The far end of a small linear axis needs a closing plate that keeps dust from the screw's last bearing. It comes off each time the axis is greased.

Datum: x outward from the plate's inner face, y from the middle, z from the machine's surface.

- Body behind it: 51 mm wide, top at z 40.5. Its side covers end at x −0.3.
- A boss of 27 mm diameter stands out to x 4 at z 25.5, and is to locate the plate.
- The rotating shaft's end reaches x 6.2, with an 11 mm circlip on it.
- M2.5 threads at y ±17, z 12.5. The cap screws have heads 4.5 in diameter and 2.5 high, which must be sunk.
- The plate must not touch the machine's surface.
- No load beyond knocks; 1,500 a year.

The plate carries no load, so its thickness follows from what it has to cover. The shaft ends 6.2 mm out. A 16 mm recess, 6.8 mm deep, clears it and the turning circlip. With 1.2 mm of floor left, the plate is 8 mm thick.

A wider recess, 27.2 mm across and 4.5 mm deep, fits over the boss with 0.1 mm all round. The boss holds the plate in place, so two small screws are enough and refitting needs no alignment. Their counterbores are 3 mm deep and hide the heads.

The outline is 51 mm wide and runs from z 0.5 to z 41. It clears the machine's surface by 0.5 mm and covers the body's end up to just above its top. The two top corners are rounded to 3.5 mm.

It is milled from flat 6061-T6 bar; the outer face and its counterbores are cut last.

The part in build123d (millimetres):

```python
"""End plate."""

from build123d import *

STROKE = 300
OVERTRAVEL = 6.5  # from each end of the stroke to its bumpers
SQUEEZE = 2.5  # of the bumpers, before metal meets metal
AXIS_Z = 25.5
NEAR_STOP_X = 41  # the slider on the near bumpers
FAR_STOP_X = NEAR_STOP_X + STROKE + 2 * OVERTRAVEL
CLEARANCE = {2.5: 2.9, 3: 3.4, 4: 4.5}
LEAD_IN = 0.4  # chamfer at the mouth of a seat
BASE_L, BASE_W = STROKE + 120, 51
TONGUE_L = 8.5
NUT_L = 32
NUT_FLANGE_T = 6.5
BUMPER_FREE = 8.5
SLIDER_L = 2 * (NEAR_STOP_X - SQUEEZE - TONGUE_L)
SLIDER_X1 = SLIDER_L / 2
TAIL_X = FAR_STOP_X + SLIDER_X1 + NUT_FLANGE_T + BUMPER_FREE  # inner face of the bearing block
NUT_ROOM_L = NUT_L - NUT_FLANGE_T - BUMPER_FREE + SQUEEZE
FLOAT_W = 5
FLOAT_X = TAIL_X + NUT_ROOM_L + 0.5
BOSS_D, BOSS_L = 27, FLOAT_X + FLOAT_W - BASE_L  # holds the bearing and pilots the end plate
END_T, END_Z0, END_H, END_R = 8, 0.5, 41, 3.5
END_HOLES = [(-17, 12.5), (17, 12.5)]
END_CBORE_D = 4.8
END_CBORE_H = 3
END_POCKET_D, END_POCKET_DEPTH, CLIP_ROOM_D, CLIP_ROOM_DEPTH = BOSS_D + 0.2, BOSS_L + 0.5, 16, 6.8
DOWN = (Align.CENTER, Align.CENTER, Align.MAX)


def hole(d, depth):
    Cylinder(d / 2, depth, align=DOWN, mode=Mode.SUBTRACT)


def seat(d, depth):
    hole(d, depth)
    Cone(d / 2, d / 2 + LEAD_IN, LEAD_IN, align=DOWN, mode=Mode.SUBTRACT)


def front(x, z=0):
    """The face at x that looks toward the far end; its coordinates are y and z."""
    return Plane((x, 0, z), x_dir=(0, 1, 0), z_dir=(1, 0, 0))


def back(x, z=0):
    """The face at x that looks toward the motor."""
    return Plane((x, 0, z), x_dir=(0, -1, 0), z_dir=(-1, 0, 0))


def end_outline():
    with BuildSketch() as face:
        with Locations((0, END_Z0)):
            Rectangle(BASE_W, END_H - END_Z0, align=(Align.CENTER, Align.MIN))
        fillet(face.vertices().group_by(Axis.Y)[-1], END_R)
    return face.sketch


with BuildPart() as plate:
    extrude(front(0) * end_outline(), END_T, dir=(1, 0, 0))
    with Locations(back(0, AXIS_Z)):
        seat(END_POCKET_D, END_POCKET_DEPTH)
        hole(CLIP_ROOM_D, CLIP_ROOM_DEPTH)
    with Locations(front(END_T)), Locations(*END_HOLES):
        hole(CLEARANCE[2.5], END_T)
        hole(END_CBORE_D, END_CBORE_H)

result = plate.part
```
